An AC solenoid tube full of oil at up to 160 bar needs its outer end: it closes the tube, guides the armature and passes flux into it. Distances run outward from the weld to the next tube section.

- That section is 28.5 mm outside and 24 mm inside.
- The armature slides in the 24 mm bore; its rear face rests at 15.5 mm.
- The override pin has a 4.95 mm stem with a 3.2 x 1 mm O-ring (for a 5 mm bore) and a 10 mm head, which stops against a face at 22 mm. The pin is pressed from outside; its stem ends at 41.6 mm.
- The coil, bore 28.7 mm, slides on from outside and ends at 21 mm.
- The coil nut is M24 x 1.5 from 27 to 37 mm, then has a 16.9 mm eye up to 41 mm. Ahead of its thread it clears 28.5 mm.
- 40,000 a year.

Flux and pressure both pass through this wall, so it has to be magnetic, weldable and strong. Ferritic stainless 430 is all three and doesn't rust. The shape is round throughout, so I turn it from bar.

The wall follows its neighbour at 2.25 mm. At 160 bar the hoop stress is 16 × (28.5² + 24²) / (28.5² − 24²) = 94 N/mm², under half of the grade's minimum yield of 205.

The bore ends at 22 mm in a flat floor that stops the pin's head. Behind it, 20 mm of 5 mm bore guides the stem and takes its seal. Both ends of that bore have 0.5 mm chamfers: the inner one keeps the O-ring from being cut as the pin goes in, the outer one breaks the edge.

Outside, the full diameter ends at 25 mm with a 2 mm chamfer that leads the coil on. A 2.5 mm relief lets the thread run out, and a 16.5 mm tip passes through the nut's eye, so the pin can be reached with the nut in place.

The model, in CadQuery:

```python
"""Rear stop. Z runs outward; the weld to the next tube section, the sleeve, is at z = 30."""

import cadquery as cq

BREAK = 0.5
LEAD_IN = 1
THREAD = 24
RELIEF_D = 21.8
RELIEF_W = 2.5
TUBE_D = 28.5
TUBE_BORE = 24
SLEEVE_TO = 30
STOP_FLOOR, STOP_SHOULDER, STOP_CHAMFER, STOP_THREAD_END = 52, 55, 2, 66.5
TIP_D, TIP_END, OVERRIDE_MOUTH = 16.5, 72, 6
OVERRIDE_BORE = OVERRIDE_MOUTH - 2 * BREAK


# full diameter, from the weld to the shoulder
stop = (
    cq.Workplane("XY", origin=(0, 0, SLEEVE_TO))
    .circle(TUBE_D / 2)
    .extrude(STOP_SHOULDER - SLEEVE_TO)
    .faces(">Z")
    .edges()
    .chamfer(STOP_CHAMFER)  # leads the coil on
)

# thread and its relief
stop = (
    stop.faces(">Z")
    .workplane()
    .circle(RELIEF_D / 2)
    .extrude(RELIEF_W)
    .faces(">Z")
    .workplane()
    .circle(THREAD / 2)
    .extrude(STOP_THREAD_END - STOP_SHOULDER - RELIEF_W)
    .faces(">Z")
    .edges()
    .chamfer(LEAD_IN)
)

# tip
stop = (
    stop.faces(">Z")
    .workplane()
    .circle(TIP_D / 2)
    .extrude(TIP_END - STOP_THREAD_END)
    .faces(">Z")
    .edges()
    .chamfer(BREAK)
)

# bores, the narrow one broken at both ends
stop = (
    stop.faces("<Z")
    .workplane()
    .hole(TUBE_BORE, STOP_FLOOR - SLEEVE_TO)
    .faces(">Z")
    .workplane()
    .hole(OVERRIDE_BORE)
    .edges(cq.selectors.RadiusNthSelector(0))
    .chamfer(BREAK)
)

result = stop
```
